This worm drives the axle of a slow welding carriage and must hold it at rest. It meshes at right angles with a throated bronze wheel: module 1.25, 22 teeth, right hand, 12 mm wide, centre distance 21.3 mm. The wheel delivers 5 N m at 6.3 rpm, which puts about 360 N along the worm.

Taking the height of the wheel's axis as zero along the upright worm, two 8 × 19 × 6 mm bearings have their inner faces at ±11 mm. Above the upper one, an 8 mm bore coupling takes the worm's end up to 25 mm, with a 2.5 mm cross pin at 21 mm. The worm is fitted from above through the 19 mm bearing seat. It runs in grease; 150 a year.

With 22 teeth of module 1.25, the centre distance leaves a pitch diameter of 15 mm. A single start then has a lead angle of 4.8 degrees, low enough to hold the axle at rest in grease.

The tips are 17.5 mm across, so the worm passes through the 19 mm seat. The thread is 16 mm long, about four pitches, and covers the 12 mm over which the wheel's tips cross the pitch line. Necks of 10.5 mm lie below the thread's root, let the tool run out and form the shoulders that pass the 360 N to the bearings' inner rings.

It slides all the time on bronze, so I turn it from case-hardening steel, harden it, grind the journals and polish the flanks. The upper journal runs on to 24.5 mm and carries the pin hole.

The model, in CadQuery:

```python
"""Worm. Single start, right hand, with hardened and polished flanks, on two 698 bearings"""

import math
import cadquery as cq

WORM_BEARING = (8, 19, 6)
MODULE = 1.25
WORM_D = 15
BACKLASH = 0.15
LEAD_ANGLE = math.asin(MODULE / WORM_D)
WORM_LEAD = math.pi * MODULE / math.cos(LEAD_ANGLE)
WORM_THREAD, WORM_SHOULDER, WORM_NECK, WORM_TOP, WORM_PIN_Z = 8, 11, 10.5, 24.5, 21
WORM_TIP_W = WORM_LEAD / 2 + BACKLASH - 2.5 * MODULE * math.tan(math.radians(20))

WORM_JOURNAL, WORM_FILLET = WORM_BEARING[0] + 0.004, 0.6  # k5
WORM_PROFILE = [
    (3.6, WORM_TOP),
    (WORM_JOURNAL / 2, WORM_TOP - 0.4),
    (WORM_JOURNAL / 2, WORM_SHOULDER),
    (WORM_NECK / 2, WORM_SHOULDER),
    (WORM_NECK / 2, WORM_THREAD),
    (WORM_D / 2 + MODULE - 1, WORM_THREAD),
    (WORM_D / 2 + MODULE, WORM_THREAD - 1),
    (WORM_D / 2 + MODULE, 1 - WORM_THREAD),
    (WORM_D / 2 + MODULE - 1, -WORM_THREAD),
    (WORM_NECK / 2, -WORM_THREAD),
    (WORM_NECK / 2, -WORM_SHOULDER),
    (WORM_JOURNAL / 2, -WORM_SHOULDER),
    (WORM_JOURNAL / 2, 0.4 - WORM_SHOULDER - WORM_BEARING[2]),
    (3.6, -WORM_SHOULDER - WORM_BEARING[2]),
]

root, depth = WORM_D / 2 - 1.25 * MODULE, 2.25 * MODULE + 0.3
mouth = WORM_TIP_W / 2 + depth * math.tan(math.radians(20))
turn = (
    cq.Workplane("XZ")
    .polyline([(root, -WORM_TIP_W / 2), (root + depth, -mouth), (root + depth, mouth), (root, WORM_TIP_W / 2)])
    .close()
    .sweep(cq.Wire.makeHelix(WORM_LEAD, WORM_LEAD, root), isFrenet=True, transition="transformed")
)

part = (
    cq.Workplane("XZ")
    .polyline([(0, WORM_TOP), *WORM_PROFILE, (0, WORM_PROFILE[-1][1])])
    .close()
    .revolve(360, (0, 0, 0), (0, 1, 0))
    .edges("%CIRCLE")
    .filter(lambda e: abs(e.radius() - WORM_NECK / 2) < 1e-4 and abs(abs(e.Center().z) - WORM_THREAD) < 1e-4)
    .fillet(WORM_FILLET)
)
for k in range(-3, 3):
    part = part.cut(turn.translate((0, 0, k * WORM_LEAD)))

pin_hole = cq.Workplane("YZ", origin=(4, 0, WORM_PIN_Z)).circle(2.5 / 2).extrude(-8)
result = part.cut(pin_hole)
```
